An operator standing on the floor works a press pump whose lever pivots 2.0 m up, and needs a handle that keeps the hand between 1.1 and 2.0 m. The handle fits a socket of 22.25 mm bore, 65 mm deep, whose bottom is 105 mm from the pivot and whose axis swings from 17° below level to 43° above; a set screw with a 6.9 mm dog enters from straight above, 43 mm from the bottom. The hand pushes with up to 450 N at 990 mm from the pivot and must pass a table whose front edge lies 32 mm behind the socket's axis; 200 are needed a year.

A straight lever would lift the hand to about 2.7 m. This one leaves the socket straight, turns 76° down, then back to 17° below the socket's axis for the grip. Its end lies 993 mm from the pivot and stays within the operator's reach.

The bar is 22 mm solid. At the socket's mouth 450 N acts on about 874 mm, giving 393 Nm and 376 MPa. Mild steel would take a set, so it is 42CrMo4 bright bar, bought quenched and tempered: at this size it then yields at no less than 750 MPa, while annealed bar would leave little in hand. It is bent cold, as heat would soften it.

Both bends have a 120 mm radius, so one former does. The first leg keeps 78 mm straight, enough for the 65 mm socket, and the last keeps about 210 mm for the hands.

The screw's 7 mm seat is drilled 5° off the plane of the bends. With the screw upright, the handle leans outwards and its end clears the table by about 80 mm.

CAD program (CadQuery, mm):

```python
"""Handle. The origin is the centre of its end at the socket's bottom, 105 mm from the pivot.
X runs out along the socket's axis; the bends lie in the XZ plane and lead down, towards -Z."""

from math import cos, radians, sin, tan
import cadquery as cq

POINT = 1 / tan(radians(59))  # height of a drill's point for each mm of radius
SOCKET_L = 170
SOCKET_DEPTH = 65
SOCKET_SCREW = 148
HANDLE_D, HANDLE_R, HANDLE_TURN = 22, 120, 5  # turned out just far enough for the hand to pass the table
HANDLE_LEGS = [(172, 0), (642, 76), (280, 17)]  # length from corner to corner, degrees below the socket's axis
HANDLE_PATH = [
    sum((cq.Vector(l * cos(radians(a)), -l * sin(radians(a))) for l, a in HANDLE_LEGS[:k]), cq.Vector())
    for k in range(4)
]

path = cq.Workplane("XZ")
for start, corner, end in zip(HANDLE_PATH, HANDLE_PATH[1:], HANDLE_PATH[2:]):
    before = (corner - start).normalized()
    after = (end - corner).normalized()
    setback = HANDLE_R * tan(before.getAngle(after) / 2)
    p, q = corner - before * setback, corner + after * setback
    path = path.lineTo(p.x, p.y).tangentArcPoint((q.x, q.y), relative=False)
path = path.lineTo(HANDLE_PATH[-1].x, HANDLE_PATH[-1].y).wire()

bent = cq.Workplane("YZ").circle(HANDLE_D / 2).sweep(path)

# for the set screw's dog
d, depth = 7, 3
top = HANDLE_D / 2
hole = (
    cq.Workplane("XZ", origin=(SOCKET_SCREW - SOCKET_L + SOCKET_DEPTH, 0, 0))
    .polyline([(0, top), (d / 2, top), (d / 2, top - depth), (0, top - depth - d / 2 * POINT)])
    .close()
    .revolve(360, (0, 0, 0), (0, 1, 0))
    .rotate((0, 0, 0), (1, 0, 0), HANDLE_TURN)
)

result = bent.cut(hole)
```
